Job: spread the load of eight screw heads on the thin-walled cup of a strain wave gear, in a robot's elbow.

The cup's boss is 40 mm across and 5.3 mm thick, with a 20 mm bore. Eight M6 x 16 screws of class 12.9, heads 10 mm across, pass through it on a 30 mm circle into threads 8 mm deep. They start directly behind the boss. A 12 mm shaft turns through the middle. Beyond the boss the cup's floor is thin and flexes, but it lies 4 mm back from the boss's face. Ring and heads together may stand 15 mm off that face.

The joint passes 137 N m at peak, by friction. It runs in grease. One per arm, 3,000 a year.

The heads reach out to exactly 40 mm, the very edge of the boss. Straight on the cup they would bear on its corner. A flat ring of 44 mm gives each head 2 mm of metal outside it, and the overhang stays 4 mm clear of the flexing floor.

Thickness is set by the screws. With 3 mm of ring and 5.3 mm of boss, a 16 mm screw has 7.7 mm left for threads that are 8 mm deep. A thicker ring would waste thread, and one under 2.7 mm would let the screws run past the threads' end.

The bore is 17 mm, so the heads are backed on their inner side too, and the 12 mm shaft has 2.5 mm all round. The eight holes are 6.6 mm.

The steel is C45, as the pressure under the heads is high. It is a plain flat shape, so laser cutting makes the outline and every hole. Both faces are then deburred and the ring is washed, as a burr would hold it off the boss or break loose into the gear's grease.

CAD program (FreeCAD, mm):

```python
"""J3 clamp ring."""

import math
import FreeCAD as App
import Part
from FreeCAD import Vector

CLEARANCE = {3: 3.4, 4: 4.5, 5: 5.5, 6: 6.6, 8: 9}

# J3 gear cup
BOSS = (40, 5.3, 20)  # diameter, thickness, bore
BOSS_SCREWS = (30, 8, 6)  # circle, count, size
CLAMP_RING = 3


def polar(radius, degrees):
    return Vector(radius * math.cos(math.radians(degrees)), radius * math.sin(math.radians(degrees)), 0)


def bolt_circle(diameter, count, start=0.0):
    return [polar(diameter / 2, start + 360 * k / count) for k in range(count)]


def ring(screws):
    """Places of a ring of screws, half a step off the axes."""
    return bolt_circle(screws[0], screws[1], 180 / screws[1])


body = Part.makeCylinder((BOSS[0] + 4) / 2, CLAMP_RING)
openings = [Part.makeCylinder((BOSS[2] - 3) / 2, CLAMP_RING)]
openings += [Part.makeCylinder(CLEARANCE[BOSS_SCREWS[2]] / 2, CLAMP_RING, point) for point in ring(BOSS_SCREWS)]

result = body.cut(openings)
Part.show(result)
```
